This plate closes the rear of a hollow servo motor in a robot joint. It holds the rear shaft bearing and carries the brake. Datum: shaft axis and the joint face with the motor case. Angles are seen from the rear.

- Motor case: 104 mm outside, 85 mm bore, four M4 threads on a 95 mm circle at 0°, 90°, 180° and 270°.
- Bearing 40 × 52 × 7 mm, its front 2 mm inside the case.
- Brake: 80 mm across, seated 8 mm behind the datum, with a 48 × 2 mm spigot and four M3 screws on a 72 mm circle at 45°. It brakes with 2.5 N m.
- Motor lead in a 6.9 mm bush at radius 38 mm, 90°.
- M4 earth screw at radius 46 mm, 70°; the earth must pass on to the case.
- Harness holder: four M3 screws on a 91 mm circle, the first at 15°.
- Dry, inside the arm. 600 a year.

The rotor runs true only if the rear bearing is concentric with the motor case. I turn the plate from 6061-T6 bar and cut the 84.97 mm spigot and the 52.03 mm bearing seat in one chucking. The metal stays bare, so the earth screw has a path to the case.

The plate is 8 mm thick with a 2 mm spigot. The seat is 7.2 mm deep, which leaves the 7 mm bearing 0.2 mm of room, and the outer ring is bonded in. Behind it the bore narrows to 48 mm. That leaves a 2 mm shoulder round the bearing and also centres the brake's spigot, which enters 2 mm of the 2.8 mm available.

The four case screws pass through 4.5 mm holes. Brake, harness holder and earth screw get threads right through the plate, so no tap has to stop at a floor. The lead's hole is 7 mm for its bush.

The model, in OpenSCAD:

```openscad
// End plate. z runs along the shaft toward the motor: the joint face with the motor case is at z = -47, the plate's rear at z = -55.
// LEAD_AT and LEGS_AT are angles seen from the front, EARTH_ANGLE is seen from the rear.

$fn = 96;

LEAD_IN = 0.5;
PLAY = 0.03;
CLEAR = 4.5;  // for the plate's M4 screws

bearing = 52;
bearing_wide = 7;
case = 104;
case_end = 47;
stator = 85;
plate = 8;
plate_pcd = 95;
brake_pcd = 72;
brake_screw = 3;
register = 48;
lead_r = 38;
lead_hole = 5.5;
earth_pcd = 92;
earth_screw = 4;
leg_pcd = 91;

LEAD_AT = 270;
EARTH_ANGLE = 70;
LEGS_AT = 75;
BUSH_WALL = 0.75;  // of the bush that guards the motor's lead in an end plate

rear = -case_end - plate;
front = 2 - case_end;
eps = 0.1;

// The turned plate: every outer corner is chamfered by LEAD_IN.
module turned() {
    c = LEAD_IN;
    case_r = case / 2;
    spigot_r = (stator - PLAY) / 2;
    register_r = register / 2;
    seat_r = (bearing + PLAY) / 2;
    seat_end = front - bearing_wide - 0.2;

    rotate_extrude($fn = 192)
        polygon([
            // outside
            [case_r - c, rear],
            [case_r, rear + c],
            [case_r, -case_end - c],
            [case_r - c, -case_end],
            [spigot_r, -case_end],
            [spigot_r, front - c],
            [spigot_r - c, front],
            // bore
            [seat_r + c, front],
            [seat_r, front - c],
            [seat_r, seat_end],
            [register_r + c, seat_end],
            [register_r, seat_end - c],
            [register_r, rear + c],
            [register_r + c, rear]
        ]);
}

// Through holes of diameter d, evenly spaced on a pitch circle.
module holes(d, pcd, count = 1, phase = 0) {
    for (k = [0 : count - 1])
        rotate([0, 0, phase + 360 * k / count])
            translate([pcd / 2, 0, rear - eps])
                cylinder(d = d, h = front - rear + 2 * eps);
}

difference() {
    turned();
    holes(CLEAR, plate_pcd, 4);
    holes(brake_screw, brake_pcd, 4, 45);
    // Where the motor's lead passes.
    holes(lead_hole + 2 * BUSH_WALL, 2 * lead_r, phase = LEAD_AT);
    holes(earth_screw, earth_pcd, phase = -EARTH_ANGLE);
    holes(brake_screw, leg_pcd, 4, LEGS_AT);
}
```
